Hall floors are smooth, and a folding chair's two ground bars must neither slide apart on them nor scratch them. Each bar is a 22 mm painted steel tube with a wall of 0.9 or 1 mm. It has 5 mm holes underneath, 146 mm either side of its middle, and is straight to 171 mm. A pad fits at each hole and has to stay on when the chair is dragged over grass or sand. With the chair fully loaded a pad carries up to 833 N. It is pushed on by hand in assembly, and is exposed to sun and rain. Four to a chair makes 400,000 a year.

Grip and a push-on fit both ask for a soft material, so the pad is injection moulded in a light-stabilised thermoplastic elastomer of 90 Shore A.

It is a clip 28 mm long with a 2 mm wall. Its free bore is 21 mm, so it hugs the 22 mm bar, and its jaws reach 6 mm past the bar's middle and spring over it.

Friction alone could let it turn or creep along the bar. A 4.8 mm peg therefore enters the 5 mm hole, and a 6.2 mm barb, tapering to 3.6 mm, squeezes through and opens inside the tube. The neck between pad and barb is 1.6 mm long, enough for either wall.

The mould parts across the pad's middle, through the peg, and the clip tapers 0.75 degrees from there to both ends so that it releases.

The part in CadQuery (millimetres):

```python
"""Ground pad. The bar's axis is Z, and its underside, with the hole, faces -X."""

from math import sqrt
import cadquery as cq

TUBE = 22
PAD_L = 28
PAD_WALL, PAD_DRAFT, PAD_GRIP, PAD_MOUTH = 2, 0.75, 1, 18  # drawn free, PAD_GRIP smaller than the bar
PEG = 4.8
PEG_H = 2.1
BARB = 6.2
BARB_TIP = 3.6
BARB_H = 2.5
BAR_Z = (TUBE - PAD_GRIP) / 2 + PAD_WALL

bore_r = BAR_Z - PAD_WALL
mouth_x = sqrt(TUBE**2 - PAD_MOUTH**2) / 2
outer_y = sqrt(BAR_Z**2 - mouth_x**2)
inner_y = sqrt(bore_r**2 - mouth_x**2)

pad = (
    cq.Workplane("XY")
    .moveTo(mouth_x, outer_y)
    .threePointArc((-BAR_Z, 0), (mouth_x, -outer_y))
    .lineTo(mouth_x, -inner_y)
    .threePointArc((-bore_r, 0), (mouth_x, inner_y))
    .close()
    .extrude(PAD_L / 2, taper=PAD_DRAFT)
    .mirror("XY", union=True)
)

# peg and barb, turned about the X axis
barb_x = PEG_H - TUBE / 2
peg = (
    cq.Workplane("XY")
    .polyline([
        (barb_x - PEG_H - PAD_WALL / 4, 0),
        (barb_x - PEG_H - PAD_WALL / 4, PEG / 2),
        (barb_x, PEG / 2),
        (barb_x, BARB / 2),
        (barb_x + BARB_H, BARB_TIP / 2),
        (barb_x + BARB_H, 0),
    ])
    .close()
    .revolve(360, (0, 0, 0), (1, 0, 0))
)

result = pad.union(peg)
```
